The upper run of each rubber track on our carrier sags between idler and sprocket, so one small roller holds it up. Please design its body; 200 are needed a year.

The roller's axis lies 31 mm below the track's inner face. Across the track, measured from its centre line, the guide teeth reach out to 35 mm and the supporting lug's face stands at 74 mm. The roller must run between them.

It turns on two sealed 6200 bearings (10 x 30 x 9 mm), side by side. An M10 screw comes through the lug; a 6 mm spacer stands between the lug and the nearer bearing. A lock nut, 16 mm across flats and 11.4 mm high, tightens against the far bearing from the open end.

The run weighs 8 kg; allow 0.8 kN when it bounces. Speed is about 330 rpm, in mud.

With its axis 31 mm below the track, the roller is 62 mm across. I make it 34 mm wide and place it from 37 to 71 mm out, 2 mm clear of the teeth and 3 mm clear of the lug.

It is turned from free-cutting bar, since the load is small and nearly all the work is machining. Zinc plating keeps off rust. Outside edges have 2 mm chamfers so that they do not cut the rubber.

One 29.98 mm bore takes both bearings, a tight fit because the outer rings turn. They rest on a shoulder 13 mm from the far end, and a circlip in a 31.4 mm groove holds them. The bearings' outer face is 3 mm inside the roller's end, which makes room for the 6 mm spacer.

Beyond the shoulder the bore is 25 mm, so the lock nut sits inside the roller and nothing stands out toward the guide teeth.

The model, in FreeCAD:

```python
"""Roller. z runs along its axis toward the lug, from the end beside the guide teeth, 37 mm out from the track's centre line."""

import FreeCAD as App
import Part
from FreeCAD import Vector

SEAT_FIT = 0.02
ROLLER_CLIP = (31.4, 1.3, 1.2, 3)
ROLLER_D = 62
ROLLER_L = 34
ROLLER_RECESS = 3
ROLLER_BEARING = (10, 30, 9, 16.4)  # 6200


def section(outside, inside=(), edge=0.5):
    """Half section of a round piece from its steps (diameter, from, to[, chamfer]), outside corners chamfered."""
    def ring(steps):
        return [(Vector(d / 2, 0, z), own[0] if own else edge) for d, z0, z1, *own in steps for z in (z0, z1)]
    rim = ring(outside) + ring(inside or [(0, outside[0][1], outside[-1][2])])[::-1]
    points = []
    for (a, _), (p, size), (b, _) in zip(rim[-1:] + rim, rim, rim[1:] + rim[:1]):
        size = min(size, 0.8 * (a - p).Length, 0.8 * (b - p).Length)
        if p.x > 0 and size and (p - a).cross(b - p).y < 0:
            points += [p + (a - p).normalize() * size, p + (b - p).normalize() * size]
        else:
            points.append(p)
    return Part.Face(Part.makePolygon(points + points[:1]))


ROLLER_FACE = ROLLER_L - ROLLER_RECESS

_, seat, width, _ = ROLLER_BEARING
shoulder = ROLLER_FACE - 2 * width
profile = section([(ROLLER_D, 0, ROLLER_L, 2)], [(25, 0, shoulder), (seat - SEAT_FIT, shoulder, ROLLER_L)])
part = profile.revolve(Vector(0, 0, 0), Vector(0, 0, 1), 360)
# circlip's groove
part = part.cut(Part.makeCylinder(ROLLER_CLIP[0] / 2, ROLLER_CLIP[1], Vector(0, 0, ROLLER_FACE)))

result = part.removeSplitter()
Part.show(result)
```
